Design the seat that joins a bought swivel caster to the underside of a 50 mm wide steel rail on a rolling laboratory table. The caster has a 90 mm square top, 5 mm thick, with four 9 mm holes on a 70 mm square centred under the rail; it takes M8 bolts with 1.6 mm washers from below. The caster is 104 mm high, the rail's underside is 120 mm above the floor when the table stands on its feet, and the wheel must then hang at least 4 mm clear. Crossing a sill, one caster takes 2.5 kN, acting up to 30 mm off its centre in any direction. 600 a year.

The bolts fall outside the rail, so the seat has to be wider than the rail and threaded itself. I use a laser-cut S235 plate, 100 mm square, welded under the rail. The threads are drilled and tapped after welding, so that heat doesn't pull their pattern out of place.

Height allows 120 - 104 - 4 = 12 mm at most. I take 10 mm, which leaves the wheel 6 mm clear. An M8 x 16 bolt then reaches 9.4 mm into the plate and doesn't come out on top.

The caster's top reaches 20 mm outside the rail's edge. With the load 30 mm to one side, it presses there with about 2,500 x 65/80 = 2,030 N, and with the rest near the opposite bolts. Bending at the rail's edge is 2,030 x 20/(100 x 10²/6) = 24 MPa, which is low. The plate is tumbled, because hands meet its edges.

The part in OpenSCAD (millimetres):

```openscad
// Caster plate.

$fn = 96;

CASTER_THREAD = 8;
CASTER_PLATE = 100;
CASTER_PLATE_T = 10;
CASTER_HOLES = 70;
PLATE_R = 2;

CORNERS = [[-1, -1], [1, -1], [1, 1], [-1, 1]];  // front left, front right, rear right, rear left

linear_extrude(CASTER_PLATE_T)
    difference() {
        offset(r = PLATE_R)
            square(CASTER_PLATE - 2 * PLATE_R, center = true);
        for (c = CORNERS)
            translate(c * CASTER_HOLES / 2)
                circle(d = CASTER_THREAD);
    }
```
